A tabletop truss is strung together from identical hollow bars on thin line. We need the bar; 1,400 a year.

- Six bars form a regular tetrahedron with corners 35.5 mm apart. At each corner three bars meet at 60° to each other, rims touching or nearly so.
- Loops of 0.18 mm braided line run through most bars and bend round their rims under tension. Fine enamelled conductors pass through some bars too.
- In some places a 1.4 mm tube lies in the bore, 0.02 mm off one wall. On the other side it must squeeze a 0.4 mm rubber thread to 0.28 mm, and the bar turns on it.
- A finger may press with 10 N at mid-length, the bar being held at its ends. No lasting bend.
- Mass: 0.25 g at most.
- Dry room, handled by students.

The bore follows from what lies in it: 1.4 + 0.28 + 0.02 = 1.7 mm. A 0.15 mm wall makes the outside 2 mm. Two such tubes at 60° touch 1 / tan 30° = 1.73 mm short of their corner, so I take off 1.75 mm at each end of the 35.5 and get a length of 32 mm.

In stainless steel that weighs 0.22 g. A 0.2 mm wall would bring it to 0.30 g, over the limit. The finger load gives 10 x 32 / 4 = 80 N mm on 0.375 mm³, or 213 MPa. Annealed 304 would be at its yield, so the tube is bought hard-drawn.

It is stock tube, sawn and faced square, which needs no tooling. The line bends over the rims, and a burr would saw through it. Both edges of each rim therefore get a 0.04 mm chamfer, which still leaves 0.07 mm of flat face between them.

The model, in build123d:

```python
"""Strut."""

from build123d import *

STRUT_LENGTH = 32
STRUT_D = 2
STRUT_BORE = 1.7
STRUT_BREAK = 0.04  # both edges of each rim, so that they cut neither line, conductor nor finger
outside = STRUT_D
bore = STRUT_BORE
length = STRUT_LENGTH
edge = STRUT_BREAK

with BuildPart() as tube:
    with BuildSketch():
        Circle(outside / 2)
        Circle(bore / 2, mode=Mode.SUBTRACT)
    extrude(amount=length / 2, both=True)
    if edge:
        chamfer(tube.edges().filter_by(GeomType.CIRCLE), edge)

result = tube.part
```
